Front half of the frame of a low indoor robot that carries 1,000 kg racks; 1,500 a year. In mm, from the floor under the drive axle's middle, nose to −y:

- Body outline: 820 wide, nose R730 reaching y=−575, corners R120. A bumper hooks over a 7 mm rim, 16 inside it, top z=51; its lead passes at (−394,−334,41).
- The rear half fills |x|<352 behind y=−303. The front half rocks against it, 2° each way about y=−240, z=90. Drive wheels, Ø180, turn at (±380,0).
- Castors at (±134,−445): seat z=95, Ø100, pilot Ø20, four M8 on Ø80, sweep R62.
- Hinge brackets, 3.2 kN down each, x=±334.2, z=66: M10 at y=−342,−363,−384; Ø8 dowels at −325,−401.
- Covers and electronics, M4, z=53: (±366,−170), (±366,−350), (±175,−360), (±374,−315), (±356,−433), (±100,−531), (±381,−135), (±381,−255), (±108,−347±12), (256±30,−392±63), (±35,−492). z=50: (±70,−520). z=107: (±55,−392), (±80,−445±13). Facing forward: (±289,−481,95). M3, z=53: (−260±43,−386±55).
- Speaker opening: (0,−492).
- Underside: 20 clear.

Some fifty screw seats at several heights, on a tray 788 mm wide, point to a casting. A weldment would need each seat added and then faced, and 1,500 a year doesn't pay for a die-casting tool of this size. So it is sand-cast in A356, with 1.5° of draft and 3 mm radii where ribs and bosses meet the floor. Only the seats are milled.

The floor is 6 mm thick and lies 25 mm above the ground. Each castor sits in a cup that opens downward. It is 64 mm in radius at its roof, so the 62 mm sweep clears. The roof is 12 mm thick over the castor's seat and 10 mm around it, and its top at z=107 also serves as the seat for the M4 threads at x=±80.

The hinge brackets stand on ribs 26 mm wide, with M10 threads 23 mm deep. Of each pair of dowels, one gets a round hole and one a slot, so their spacing can vary. A 7 mm cross wall, up to z=85 just ahead of the rear half, and ribs of 8 and 13 mm lead the brackets' load toward the castor cups.

The model, in CadQuery:

```python
"""Front chassis."""

import math
import cadquery as cq

LENGTH = 1150
WIDTH = 820
END_R, CORNER_R = 730, 120  # of the bumpers' outline, inside a spin circle of 1200; an "inset" is measured inward from it
END_CENTRE = END_R - LENGTH / 2
CLEARANCE = 25
FASCIA_INSET = 19
PORT_X = 289
PORT_Z = 95
PORT_DEPTH = 14
RECESS_DEPTH = 3
ARM_T = 30
ARM_X = 319.2
ARM_MID = ARM_X + ARM_T / 2
ARM_Z = 66
ARM_SEAT_Y, ARM_BOLTS_Y, ARM_DOWELS_Y = (-327, -399), (-342, -363, -384), (-325, -401)  # where a hinge bracket's foot lies on the front chassis
DOWEL_DEPTH = 13
DOWEL_SLIP = 8.03
DOWEL_SLOT = 0.6  # of each pair of dowels, one goes into a round hole and one into a slot that points at it and has this travel
CASTOR_H, CASTOR_PLATE, CASTOR_CIRCLE, CASTOR_PILOT = 95, 100, 80, 20
FRONT_CASTORS = [(134, -445), (-134, -445)]
WELL_R, ROOF_Z = 66, 107
FLOOR_T = 6
RIM_T = 7
RIB_T = 6
RIM_INSET = 16
RIM_TOP = 51
BOSS_Z = 53
CAST_DRAFT = 1.5
FLOOR_Z = CLEARANCE + FLOOR_T
ROOT_R = 3
FRONT_EDGE = [(358, -309), (358, -102)]
EDGE_R = 12


def both(points):
    """The points and their mirror images on the right side."""
    return [(side * x, *rest) for x, *rest in points for side in (1, -1)]


def grid(centre, dx, dy):
    return [(centre[0] + i * dx / 2, centre[1] + j * dy / 2) for i in (1, -1) for j in (1, -1)]


def circle(d, count, start=0, centre=(0, 0)):
    angles = [math.radians(start + 360 * k / count) for k in range(count)]
    return [(centre[0] + d / 2 * math.cos(a), centre[1] + d / 2 * math.sin(a)) for a in angles]


def nose_y(x, inset):
    return END_CENTRE - math.sqrt((END_R - inset) ** 2 - x**2)


WHEEL_DRIVER_AT = (0, -347)
WHEEL_DRIVER_PITCH = (216, 24)
CONTROLLER_AT = (256, -392)
CONTROLLER_PITCH = (60, 126)
SPEAKER_AT, SPEAKER, SPEAKER_PITCH = (0, -492), (54, 54, 34), 70
BOARD_AT = (-260, -386)
BOARD_PITCH = (86, 110)
STRIP_LEAD, STRIP_HOLE = (RIM_INSET - WIDTH / 2, -334, 41), 6
CLIP_D = 16
CLIP_LEG = 8
CLIPS = {"nose left": (55, -408, 90, CLIP_D), "nose right": (-55, -408, 90, CLIP_D)}
CLIP_SCREWS = [circle(d + 2 * CLIP_LEG, 1, way, (x, y))[0] for x, y, way, d in CLIPS.values()]

FLANK_POSTS, NOSE_POSTS = both([(366, -170), (366, -350)]), both([(70, -520)])  # of the shell; those at the nose stand lower, under the recess
DECK_POSTS = both([(175, -360)])
RAIL_SCREWS = both([(374, -315), (356, -433), (100, -531)])
ARCH_SCREWS = [(381, -135), (381, -255)]
ARM_SCREWS = both([(ARM_MID, y) for y in ARM_BOLTS_Y])
LASER_PLATE_SCREWS = grid((0, FRONT_CASTORS[0][1]), 160, 26)
FRONT_UNIT_SCREWS = grid(WHEEL_DRIVER_AT, *WHEEL_DRIVER_PITCH) + grid(CONTROLLER_AT, *CONTROLLER_PITCH) + circle(SPEAKER_PITCH, 2, 0, SPEAKER_AT)
BOARD_SCREWS = grid(BOARD_AT, *BOARD_PITCH)
PORT_Y = nose_y(PORT_X, FASCIA_INSET) + PORT_DEPTH  # the face on which the fascia is screwed
PORT_LUG = (16, 14, 104, 86)  # width, depth, top, foot of its milled face
CASTOR_SCREWS = [p for at in FRONT_CASTORS for p in circle(CASTOR_CIRCLE, 4, 45, at)]

END_BOSSES = FLANK_POSTS + RAIL_SCREWS
FRONT_BOSSES = [
    (13, BOSS_Z, 4, 10, END_BOSSES + both(ARCH_SCREWS) + DECK_POSTS + FRONT_UNIT_SCREWS),
    (13, BOSS_Z - RECESS_DEPTH, 4, 10, NOSE_POSTS),
    (13, ROOF_Z, 4, 10, CLIP_SCREWS),
    (11, BOSS_Z, 3, 8, BOARD_SCREWS),
]
FRONT_WALL_Y = -317
FRONT_RIBS = [
    ((0, FRONT_WALL_Y), (240, FRONT_WALL_Y), 85, 7), ((240, FRONT_WALL_Y), (ARM_MID - 10, FRONT_WALL_Y), (84, 60), 6.5), ((134, FRONT_WALL_Y - 2), (134, -376), 66, 8),
    ((0, -392), (92, -392), 90), ((0, -445), (66, -445), 80), ((ARM_MID, -372), (198, -420), 51.5, 13), ((ARM_MID, -400), (ARM_MID, -464), 48), ((PORT_X, -478), (PORT_X + 1, -483), 49, 18),
]
THREADS = {3: (0.5, 3.4), 4: (0.7, 4.5), 5: (0.8, 5.5), 6: (1, 6.6), 8: (1.25, 9), 10: (1.5, 11)}


def tap_drill_depth(d, depth):
    return depth + 3 * THREADS[d][0]


def level(z):
    return cq.Workplane("XY", origin=(0, 0, z))


def plugs(face, d, depth, places):
    """What a drill takes out, down from a face."""
    return face.pushPoints(places).circle(d / 2).extrude(-depth)


def tapped_plugs(face, d, depth, places):
    return plugs(face, d, depth, places).union(plugs(face, d - THREADS[d][0], tap_drill_depth(d, depth), places))


def dowel_mouths(z):
    """A round hole for the first dowel of each pair and a slot for the second."""
    return (
        level(z)
        .pushPoints(both([(ARM_MID, ARM_DOWELS_Y[0])]))
        .circle(DOWEL_SLIP / 2)
        .pushPoints(both([(ARM_MID, ARM_DOWELS_Y[1])]))
        .slot2D(DOWEL_SLOT + DOWEL_SLIP, DOWEL_SLIP, 90)
    )


def pattern(shape, points):
    return [shape.translate((x, y, 0)) for x, y in points]


def chassis_face(z):
    """Straight sides, a bowed nose and two arms that reach back."""
    (inner, back), (_, tip) = FRONT_EDGE
    side, r = WIDTH / 2 - RIM_INSET, EDGE_R
    corner_x = WIDTH / 2 - CORNER_R
    corner_y = nose_y(corner_x, CORNER_R)
    nose_x = corner_x * (END_R - RIM_INSET) / (END_R - CORNER_R)
    nose_end = nose_y(nose_x, RIM_INSET)
    return (
        level(z)
        .moveTo(-nose_x, nose_end)
        .threePointArc((0, nose_y(0, RIM_INSET)), (nose_x, nose_end))
        .tangentArcPoint((side, corner_y), relative=False)
        .lineTo(side, tip - r)
        .tangentArcPoint((-r, r))
        .lineTo(inner + r, tip)
        .tangentArcPoint((-r, -r))
        .lineTo(inner, back + r)
        .tangentArcPoint((-r, -r))
        .lineTo(r - inner, back)
        .tangentArcPoint((-r, r))
        .lineTo(-inner, tip - r)
        .tangentArcPoint((-r, r))
        .lineTo(r - side, tip)
        .tangentArcPoint((-r, -r))
        .lineTo(-side, corner_y)
        .tangentArcPoint((-nose_x, nose_end), relative=False)
        .close()
    )


def chassis_pan():
    """Floor and rim."""
    room = (
        chassis_face(FLOOR_Z)
        .offset2D(-RIM_T - 1.5)
        .extrude(RIM_TOP - CLEARANCE, taper=-CAST_DRAFT)
        .faces("<Z")
        .edges()
        .fillet(ROOT_R)
    )
    return chassis_face(CLEARANCE).extrude(RIM_TOP - CLEARANCE, taper=CAST_DRAFT).cut(room)


def half_wall(thick, top, y=0):
    """Half the section of a drafted wall that stands on the floor, with the fillet at its root."""
    slope, run_out = math.tan(math.radians(CAST_DRAFT)), math.radians(10)
    height, rise = top - FLOOR_Z, ROOT_R - 0.1
    centre = thick / 2 + (height - rise) * slope + ROOT_R * math.hypot(1, slope)

    def on(turn):
        return (centre - ROOT_R * math.sin(turn), FLOOR_Z + rise - ROOT_R * math.cos(turn))

    foot, flank = on(run_out), on(math.radians(90 - CAST_DRAFT))
    return (
        cq.Workplane("XZ", origin=(0, y, 0))
        .moveTo(*foot)
        .threePointArc(on(math.pi / 4), flank)
        .lineTo(thick / 2, top)
        .lineTo(0, top)
        .lineTo(0, FLOOR_Z - 2)
        .lineTo(foot[0], FLOOR_Z - 2)
        .close()
    )


def cast_boss(d, top):
    """d across at its top."""
    return half_wall(d, top).revolve(360, (0, 0, 0), (0, 1, 0))


def rib(a, b, top, thick=RIB_T):
    """Its top is one height, or one at each end."""
    (start, end), length = top if isinstance(top, tuple) else (top, top), math.dist(a, b)
    high = max(start, end)
    half = (
        half_wall(thick, high, length / 2)
        .extrude(length)
        .union(half_wall(thick, high, length / 2).revolve(180, (0, 0, 0), (0, 1, 0)))
    )
    web = half.union(half.rotate((0, 0, 0), (0, 0, 1), 180))
    if start != end:
        fall = start - end
        above = [(-length, start + fall / 2), (length, start - 1.5 * fall), (length, start + length)]
        web = web.cut(cq.Workplane("YZ").polyline(above).close().extrude(2 * thick, both=True))
    turn = math.degrees(math.atan2(a[0] - b[0], b[1] - a[1]))
    return web.rotate((0, 0, 0), (0, 0, 1), turn).translate(((a[0] + b[0]) / 2, (a[1] + b[1]) / 2, 0))


def ribs(rows):
    left = [rib((-b[0], a[1]) if a[0] == 0 else a, b, *size) for a, b, *size in rows]
    return left + [r.mirror("YZ") for r, (a, *_) in zip(left, rows) if a[0]]


def port_lug():
    """The post to which the fascia's left end is screwed."""
    w, deep, top, foot = PORT_LUG
    milled = cq.Workplane("XY").box(2 * w, 8, top + 1 - foot, centered=(True, False, False)).translate((PORT_X, PORT_Y - 8, foot))
    return (
        cq.Workplane("XY", origin=(PORT_X, PORT_Y + deep / 2 - 1, CLEARANCE + 2))
        .placeSketch(cq.Sketch().rect(w + 4, deep + 6).vertices().fillet(4))
        .extrude(top - CLEARANCE - 2, taper=CAST_DRAFT)
        .cut(milled)
    )


def castor_well():
    """The room in each cup, with a milled seat under its roof."""
    r, seat_r, roof = WELL_R - 2, CASTOR_PLATE / 2 + 1, CASTOR_H + 2
    return (
        cq.Workplane("XZ")
        .moveTo(0, CLEARANCE)
        .lineTo(r + (roof - CLEARANCE) * math.tan(math.radians(CAST_DRAFT)), CLEARANCE)
        .lineTo(r, roof)
        .lineTo(seat_r + (roof - CASTOR_H) * math.tan(math.radians(10)), roof)
        .lineTo(seat_r, CASTOR_H)
        .lineTo(0, CASTOR_H)
        .close()
        .revolve(360, (0, 0, 0), (0, 1, 0))
    )


def front_casting():
    """The front half, which rocks on the pins in its hinge brackets."""
    lug = port_lug()
    pieces = ribs(FRONT_RIBS) + [lug, lug.mirror("YZ")]
    for d, top, _, _, places in FRONT_BOSSES:
        pieces += pattern(cast_boss(d, top), places)
    pieces += [rib((x, ARM_SEAT_Y[0]), (x, ARM_SEAT_Y[1]), ARM_Z, 26) for x in (ARM_MID, -ARM_MID)]
    pieces += pattern(cast_boss(2 * WELL_R + 9, ROOF_Z), FRONT_CASTORS)
    casting = cq.Workplane(obj=chassis_pan().val().fuse(*[piece.val() for piece in pieces]).clean())
    for well in pattern(castor_well(), FRONT_CASTORS):
        casting = casting.cut(well)
    speaker_hole = level(CLEARANCE).pushPoints([SPEAKER_AT]).circle((SPEAKER[0] - 24) / 2).extrude(FLOOR_T + 1, taper=-CAST_DRAFT)
    return casting.cut(speaker_hole)


chassis = front_casting()
for _, top, d, depth, places in FRONT_BOSSES:
    chassis = chassis.cut(tapped_plugs(level(top), d, depth, places))

roof = ROOF_Z - CASTOR_H
chassis = (
    chassis.cut(plugs(level(ROOF_Z), CASTOR_PILOT, roof, FRONT_CASTORS))
    .cut(plugs(level(ROOF_Z), THREADS[8][1], roof, CASTOR_SCREWS))
    .cut(plugs(level(ROOF_Z), 4, roof, LASER_PLATE_SCREWS))
    .cut(tapped_plugs(cq.Workplane("XZ", origin=(0, PORT_Y, 0)), 4, 8, both([(PORT_X, PORT_Z)])))
    .cut(cq.Workplane("YZ", origin=STRIP_LEAD).circle(STRIP_HOLE / 2).extrude(RIM_T + 3))  # for the switch strip's lead
    .cut(tapped_plugs(level(ARM_Z), 10, 23, ARM_SCREWS))
    .cut(dowel_mouths(ARM_Z).extrude(-DOWEL_DEPTH))
    .cut(dowel_mouths(ARM_Z - 0.5).extrude(0.5, taper=-45))
)

result = chassis
```
